- Job: hold a flat ring square to the wall of a spacecraft's central tube, and set the ring's height while it is joined.
- Eight a year, for one craft: four under a ring outside the tube, four under a ring inside it.
- Tube: 600 mm outside diameter, 4.76 mm wall, 5052 sheet, upright.
- Rings: level, with their undersides as the datum. The outer one stands 40 mm out from the wall, the inner one 80 mm in.
- Each ring is also welded to the tube all round; that bead runs in the corner where the gusset would otherwise sit.
- Worst load: a 43 kg filled tank at 10 g on the inner ring's four gussets, 1.1 kN each, acting 57 mm from the wall.
- Below the outer ring, 74 mm are free.

Since the gusset sets a height, it has to locate itself. A tab 20 mm high goes through a slot in the tube wall, and its 4.76 mm depth ends flush with the far face. No fixture has to hold it at the right level.

The plate reaches 36 mm along the ring, inside the narrower ring's 40, and 40 mm down the wall. Its inner corner is cut off by 8 mm, so that the ring's weld runs past unbroken. Blunt 8 mm toes give the gusset's own welds somewhere to end.

At the wall 32 mm of height remain. If the ring's weld is ignored, 1.1 kN at 57 mm bends that section to about 77 MPa. Welding softens 5052 to its annealed yield, typically 90 MPa but only 65 MPa guaranteed, so the gusset alone may yield, and the ring's weld has to share the load. That weld then pulls at the ring's underside while the gusset pushes about 24 mm lower: 2.6 kN each, or about 17 MPa over the gusset's 32 by 4.76 mm.

It is laser-cut from 4.76 mm 5052-H32, which welds well to the tube. One shape serves both rings.

The part in CadQuery (millimetres):

```python
"""Gusset."""

import cadquery as cq

SHELL = 4.76
GUSSET_L = 36
GUSSET_H = 40
GUSSET_TOE = 8
TAB_H = 20


def make_gusset():
    """The tube's wall is x = 0, and a ring rests on y = 0; the corner between them is left free for the ring's weld."""
    plate = (
        cq.Workplane("XY")
        .polyline([(0, -GUSSET_H), (GUSSET_TOE, -GUSSET_H), (GUSSET_L, -GUSSET_TOE), (GUSSET_L, 0), (GUSSET_TOE, 0), (0, -GUSSET_TOE)])
        .close()
        .extrude(SHELL)
    )
    tab = (
        cq.Workplane("XY", origin=(-SHELL, -GUSSET_H / 2, 0))
        .box(SHELL, TAB_H, SHELL, centered=(False, True, False))
    )
    return plate.union(tab)


result = make_gusset()
```
